- Seals the rear cover of a robot's elbow against chips, dust and coolant mist.
- Datum: y across from the middle plane, z up from the elbow joint's axis.
- Elbow side: a flat machined face with an opening from y −51 to 51 and z −17 to 111, corners R12.
- Cover side: a flat rim whose outer edge runs from y −67 to 67 and z −28 to 122, corners R11; the cover's wall is about 4 thick.
- Four M4 screws pass through at y ±56, z −18 and 111.
- The cover is set for a gap of 0.85 between the two faces.
- Technicians take the cover off to reach a belt and plugs, and put the same gasket back.
- 150 a year.

Both faces are flat, so a flat frame does the job and no groove has to be machined. Nitrile stands oil and coolant. A laser cuts it from sheet with no die to pay for at 150 a year.

The sheet is 1 mm thick. Closed to 0.85 it is squeezed by 15 %, enough to follow two machined faces without pushing the thin cover out of shape between its screws.

The outer edge is that of the cover, 134 × 150 mm, so nothing sticks out and the frame can be laid in place by eye. The band is 6 mm wide, 2 more than the cover's wall, which allows for a slightly shifted casting. At each screw it grows into a pad of Ø13 round a 4.5 hole. The screws then hold the frame in position, and the seal goes all the way round them.

CAD program (CadQuery, mm):

```python
"""Elbow gasket, drawn lying flat: x runs across (the brief's y), y up from the elbow joint's axis (the brief's z), z through the sheet."""

import cadquery as cq

GASKET = 1
CLEARANCE = {3: 3.4, 4: 4.5, 5: 5.5, 6: 6.6}
ELBOW_Y = 67
ELBOW_TOP = 121.5
ELBOW_COVER_LOW = -28
ELBOW_SCREWS = [(y, z) for y in (-56, 56) for z in (-18, 111)]


def elbow_rim(inset=0, r=11):
    low, high = ELBOW_COVER_LOW + inset, ELBOW_TOP + 0.5 - inset
    return (
        cq.Workplane("XY")
        .center(0, (low + high) / 2)
        .rect(2 * (ELBOW_Y - inset), high - low)
        .extrude(GASKET)
        .edges("|Z")
        .fillet(r)
    )


screws = ELBOW_SCREWS
screw = 4
width = 6

opening = elbow_rim(width, 11 - width).cut(
    cq.Workplane("XY").pushPoints(screws).circle(screw + 2.5).extrude(GASKET)
)
frame = (
    elbow_rim()
    .cut(opening)
    .cut(cq.Workplane("XY").pushPoints(screws).circle(CLEARANCE[screw] / 2).extrude(GASKET))
)

result = frame
```
